Between the beams of a 4 m robot track, the gap beside the cable trough needs a floor that catches swarf and coolant; nobody stands on it. This one is for the side with the gear rack. From the track's middle line, the trough's wall is at 61 mm and the beam's wall at 230. The rack hangs 21 above the floor's supports, and its screws, on a line at 217, are driven from below with a key.

Eight cross members support the floor, at 380, 942.5, 1,702.5 and 1,925 either way from mid-length. Each has M5 threads at 95 and 195 from the middle line. The end plates stand 3,970 apart. We build 200 tracks a year, with one such floor in each.

A flat sheet does this for swarf, and since it has no folds it can be one piece over the whole length, without joints for coolant to find. DC01 of 2 mm weighs 3.968 × 0.148 × 15.7 ≈ 9.2 kg, and 9.6 with its rim, which one person can slide in from the end.

It is 3,968 long, 1 short of each end plate. Across, it runs from 64 to 212: 3 clear of the trough, and 5 short of the line of the rack's screws, so a key still gets to them. Running it up to the beam would bury those screws.

Without a rim the sheet does not hold coolant, which runs off through the 18 left open along the beam and the 3 along the trough. So it has a rim 10 high round all four edges, of aluminium angle 10 x 10 x 1 bonded on top with a continuous bead of elastic sealant, and sealant goes under the heads of its sixteen screws. The rim stands 1 in from the edges, so that its corners rest on the sheet's rounded ones. It stays 9 below the rack, and the sheet then holds about 5.6 l, which must be sucked out.

Sixteen holes of 5.5 match the threads. The laser cuts outline and holes together; the edges are then broken by 0.3 for the hands that fit it, and the sheet is powder-coated. The rim, mitred and with its corners filed round, is bonded on last, since the coating's oven would spoil the sealant.

The model, in FreeCAD:

```python
"""Rack floor sheet. X = 0 is the track's mid-length; Y = 0 is 145 from its middle line, which lies toward +Y; Z = 0 is the underside."""

import FreeCAD as App
import Part
from FreeCAD import Vector

CLEAR = {3: 3.4, 4: 4.5, 5: 5.5, 6: 6.6, 8: 9, 10: 11, 12: 13.5, 16: 18}
SHEET_BREAK = 0.3


def grid(xs, ys):
    return [(x, y) for x in xs for y in ys]


def both(v):
    return -v, v


def row(count, pitch):
    return [(k - (count - 1) / 2) * pitch for k in range(count)]


BED_L = 4000
END_T = 15
FOLD_L, FOLD_GAP, FOLD_SUPPORTS = 1322, 0.5, both(380)  # the trough beside this sheet comes in three butted lengths, which set the places of six cross members
FOLDS = row(3, FOLD_L + FOLD_GAP)
CROSSES = [-1925, *(s + u for s in FOLDS for u in FOLD_SUPPORTS), 1925]
SHEET = 2
SHEET_L = BED_L - 2 * END_T - 2
DECK_W = 162
DECK_SCREWS = both(50)
DECK_TRIM = 14
DECK_HOLES = grid(CROSSES, DECK_SCREWS)  # sealant goes under the screws' heads
RIM, RIM_T, RIM_IN = 10, 1, 1  # aluminium angle, bonded on top after coating, and how far it stands in from the sheet's edges
RIM_L, RIM_W = SHEET_L - 2 * RIM_IN, DECK_W - DECK_TRIM - 2 * RIM_IN


def block(w, h, thickness, z=0):
    """A box centred on the trimmed sheet, with its underside at z."""
    return Part.makeBox(w, h, thickness, Vector(-w / 2, DECK_TRIM / 2 - h / 2, z))


def oblong(w, h, thickness, radius, z=0):
    """The same with its upright edges rounded."""
    box = block(w, h, thickness, z)
    return box.makeFillet(radius, [e for e in box.Edges if e.BoundBox.ZLength > thickness / 2])


def flat_floor_sheet():
    """The sheet, with a chamfer round the outline of both faces."""
    sheet = oblong(SHEET_L, DECK_W - DECK_TRIM, SHEET, 3)
    sheet = sheet.makeChamfer(SHEET_BREAK, [e for e in sheet.Edges if e.BoundBox.ZLength < SHEET / 2])
    return sheet.cut([Part.makeCylinder(CLEAR[5] / 2, SHEET, Vector(x, y, 0)) for x, y in DECK_HOLES])


def angle_rim():
    """The rim's angle, all the way round."""
    rim = oblong(RIM_L, RIM_W, RIM, RIM_T, SHEET)
    for width, z in ((RIM, SHEET), (RIM_T, SHEET + RIM_T)):  # inside the lying leg, and inside the upright one above it
        rim = rim.cut(block(RIM_L - 2 * width, RIM_W - 2 * width, RIM, z))
    return rim


result = flat_floor_sheet().fuse(angle_rim()).removeSplitter()
Part.show(result)
```
